Where a soft air-driven finger enters the hand, two things must be made fast: a glass-cloth strip, 12 x 0.5 mm, that runs down the finger's flat face, and the flat thread, 1.2 mm wide, that is wound round it. Design the collar that does this and covers the joint.

From the finger tube's end downward:
- The tube is a D, 16 x 13.5 mm outside, and its last 1.1 mm is 0.2 mm lower round the back and sides, for the thread.
- A silicone plug, D-shaped and 13.6 x 11.1 mm, passes through the collar.
- The hand's socket begins 5 mm below the tube's end. The recess above it is 17.2 x 15 mm.

The finger bends thousands of times, indoors. We need 25 a year.

The collar has two steps. The upper 1.5 mm is a neck at the level of the tube's lowered end, 15.6 mm wide. One turn of thread lies on it and the next on the tube, so the binding bridges the joint. The lower 3.5 mm is a ring of 16.8 x 14.6 mm. On the flat side it stands 0.7 mm proud of the neck, which gives the end of the 0.5 mm strip a shoulder to butt against.

Inside, one D-shaped hole of the plug's own size runs right through, for a thin film of silicone adhesive. The wall is at least 1.6 mm in the ring and 1 mm in the neck.

Cast silicone bonds to plug and strip and yields with the finger, where a hard ring would chafe the tube at its edge. The mould parts at the step between ring and neck.

The model, in build123d:

```python
"""Root collar. The white ring at a digit's root; strip and thread are made fast on its neck."""

from build123d import *

FINGER_WALL = 2
CHAMBER_R, CHAMBER_DEPTH = 6, 9.5  # the finger's air chamber: a half round with short straight sides
FINGER_R = CHAMBER_R + FINGER_WALL
FLOOR_Y = -CHAMBER_DEPTH / 2
ROUND_Y = CHAMBER_DEPTH / 2 - CHAMBER_R  # centre of the round back
FLAT_Y = FLOOR_Y - FINGER_WALL
FINGER_CORNER = 2
NECK = 1.5  # height of the neck, for the ends of strip and thread
GROOVE_DEPTH = 0.2
COLLAR_CORNER = 2.5
COLLAR_R, COLLAR_FLAT, COLLAR_H = FINGER_R + 0.4, FLAT_Y - 0.7, 5
SHANK_R = CHAMBER_R + 0.8
SHANK_FLAT = FLOOR_Y - 0.8


def half_round(radius, flat, corner):
    """The D section of a digit: round at the back, flat toward the grasp."""
    with BuildSketch() as section:
        with Locations((0, ROUND_Y)):
            Circle(radius)
            Rectangle(2 * radius, radius, align=(Align.CENTER, Align.MAX))
        with Locations((0, flat)):
            Rectangle(3 * radius, 2 * radius, align=(Align.CENTER, Align.MAX), mode=Mode.SUBTRACT)
        fillet(section.vertices().group_by(Axis.Y)[0], corner)
    return section.sketch


def neck_section():
    return half_round(FINGER_R - GROOVE_DEPTH, FLAT_Y, FINGER_CORNER)


def shank_section(grow=0):
    return half_round(SHANK_R + grow, SHANK_FLAT - grow, 1)


with BuildPart() as collar:
    extrude(neck_section(), amount=NECK, dir=(0, 0, -1))
    extrude(Pos(0, 0, -COLLAR_H) * half_round(COLLAR_R, COLLAR_FLAT, COLLAR_CORNER), amount=COLLAR_H - NECK, dir=(0, 0, 1))
    extrude(shank_section(), amount=COLLAR_H, dir=(0, 0, -1), mode=Mode.SUBTRACT)

result = collar.part
```
